Two angular contact bearings side by side hold one end of a 16 mm ball screw. Something must keep them in their housing.

- The housing's bore is 28 mm and 18 deep, with a lip at its far end. The bearings fill 16 mm of it.
- Clamp the outer rings only. Their side faces run from 23 to 28 mm diameter; the inner rings, 17.1 mm outside, turn with the screw.
- The screw must have no end play, so the force must reach the rings and not stop on the housing.
- Screw thrust is up to 2,082 N, in either direction.
- The housing's face is flat aluminium for at least 23 mm round the axis, and can be threaded.
- In a crash, guide blocks to the left and right of the axis come within 7.9 mm of that face, from 19 mm sideways outward. Between them there are 15 mm.
- 600 a year, in a closed, greased space.

This is a flanged ring, turned from free-cutting steel bar and blackened.

The bearings leave a recess 2 mm deep. The spigot is 3 mm long, so at nominal sizes the flange stays 1 mm off the housing and all the screws' force goes into the outer rings. Tolerances can take up most of that gap: each bearing may be 0.25 mm narrow, the bore 0.2 mm too deep and the spigot 0.1 mm short, 0.8 mm in all, which leaves at least 0.2 mm. A spigot of 2.3 mm, with a gap of 0.3 mm, would fall 0.5 mm short: the flange could stop on the housing and leave the rings loose. At 27.9 mm the spigot enters the 28 mm bore easily. The 24 mm bore clears the inner rings by 3.4 mm all round.

With its 0.5 mm lead-in, the spigot presses on a ring from 24 to 26.9 mm diameter, about 116 mm². The full thrust makes 2,082 / 116 = 18 MPa there. The screws press harder: tightened to 1 N m, each M4 pulls about 1,250 N, and the four make 5,000 / 116 = 43 MPa. That is over twice the thrust, so the rings stay clamped. They must not be tightened further: they pull 5.3 mm outside the middle of the spigot's face, which already bends the flange to about 180 MPa at its holes, and the usual 3 N m would take it past the steel's yield, about 300 MPa.

Four M4 screws on a 36 mm circle share the thrust at 520 N each. The flange is 44 mm across to carry their heads, and 5 mm thick, so it stands 6 mm from the housing, inside the 7.9 mm left by the guide blocks. The heads stand further out, at 10 mm, but they sit on the diagonals and reach only 16.2 mm sideways, so they pass between the guide blocks, where there is room.

The part in CadQuery (millimetres):

```python
"""Retainer. Its spigot, whose end is on z = 0, presses the outer rings; the flange stays clear of the housing, whose face is at z = 2."""

import cadquery as cq

CLEAR = {3: 3.4, 4: 4.5, 5: 5.5, 6: 6.6}
LEAD_IN = 0.5
FIXED_OD = 28
BEARING_W = 8
FIXED_T = 24
FIXED_LIP = 6
FIXED_PASS = 24
RETAINER_D = 44
RETAINER_T = 5
RETAINER_GAP = 1  # narrow bearings, a deep bore and a short spigot can take up 0.8 of it
RETAINER_PCD = 36
SPIGOT_PLAY = 0.1

RETAINER_SPIGOT = FIXED_T - FIXED_LIP - 2 * BEARING_W + RETAINER_GAP

bore, nose, rim, back = FIXED_PASS / 2, (FIXED_OD - SPIGOT_PLAY) / 2, RETAINER_D / 2, RETAINER_SPIGOT + RETAINER_T

result = (
    cq.Workplane("XZ")
    .polyline([(bore, 0), (nose - LEAD_IN, 0), (nose, LEAD_IN), (nose, RETAINER_SPIGOT), (rim, RETAINER_SPIGOT), (rim, back), (bore, back)])
    .close()
    .revolve(360, (0, 0, 0), (0, 1, 0))
    .faces(">Z")
    .workplane(origin=(0, 0, back))
    .polarArray(RETAINER_PCD / 2, 45, 360, 4)
    .hole(CLEAR[4], RETAINER_T)
)
```
